A radiator of 265 kg is lifted off its stack lying down, on a three-leg sling. For transport, the same attachment points tie the stack together.

- Welded across a header pipe 88.9 mm in diameter, square to its axis.
- Hole centre 72 mm from the pipe's axis, for the pin of a 1 t shackle (up to 13 mm) or an M10 tie bolt. The shackle's jaw is 16 mm wide.
- Worst pull: 3,300 N straight away from the pipe, the whole radiator full of oil on one point. Lying down: 1,300 N at right angles to both that pull and the pipe, and 350 N along the pipe from the slant of the sling.
- Painted, outdoors.
- 12,000 a year.

A flat plate does everything here, so it is laser cut from 10 mm S235, which welds to the pipe and enters the 16 mm jaw with room to swing. One end is a saddle of 89.1 mm diameter that lies on the pipe for a close fillet weld.

The hole is 14 mm, with a round end of 25 mm radius about it. That leaves 18 mm of steel on each side, so 3,300 N gives 3,300 / (36 × 10) = 9 MPa. Between hole and saddle there are 20 mm.

The sideways pull bends the plate at its root: 1,300 N × 27.6 mm on a section 50 mm deep and 10 mm thick is about 9 MPa. The 350 N along the pipe bends it the thin way, 350 × 27.6 / 833 = 12 MPa. Strength is ample. The 50 mm width mainly gives length to the weld.

CAD program (FreeCAD, mm):

```python
"""Lug."""

import math

import FreeCAD as App
import Part
from FreeCAD import Vector

TUBE_D = 88.9
SEAT_D = TUBE_D + 0.2  # saddles that lie on the tube
LUG_T = 10
LUG_W, LUG_HOLE = 50, 14  # for the tie bolt or a 1 t shackle
EYE = 72  # from the header's axis
width = LUG_W
hole = LUG_HOLE
reach = EYE

# where the sides meet the seat
seat_x = math.sqrt((SEAT_D / 2) ** 2 - (width / 2) ** 2)

p1 = Vector(seat_x, -width / 2, 0)
p2 = Vector(reach, -width / 2, 0)
p3 = Vector(reach, width / 2, 0)
p4 = Vector(seat_x, width / 2, 0)

outline = Part.Wire([
    Part.LineSegment(p1, p2).toShape(),
    Part.Arc(p2, Vector(reach + width / 2, 0, 0), p3).toShape(),
    Part.LineSegment(p3, p4).toShape(),
    Part.Arc(p4, Vector(SEAT_D / 2, 0, 0), p1).toShape(),
])
plate = Part.Face(outline).extrude(Vector(0, 0, LUG_T))
plate = plate.cut(Part.makeCylinder(hole / 2, LUG_T + 2, Vector(reach, 0, -1)))

result = plate
Part.show(result)
```
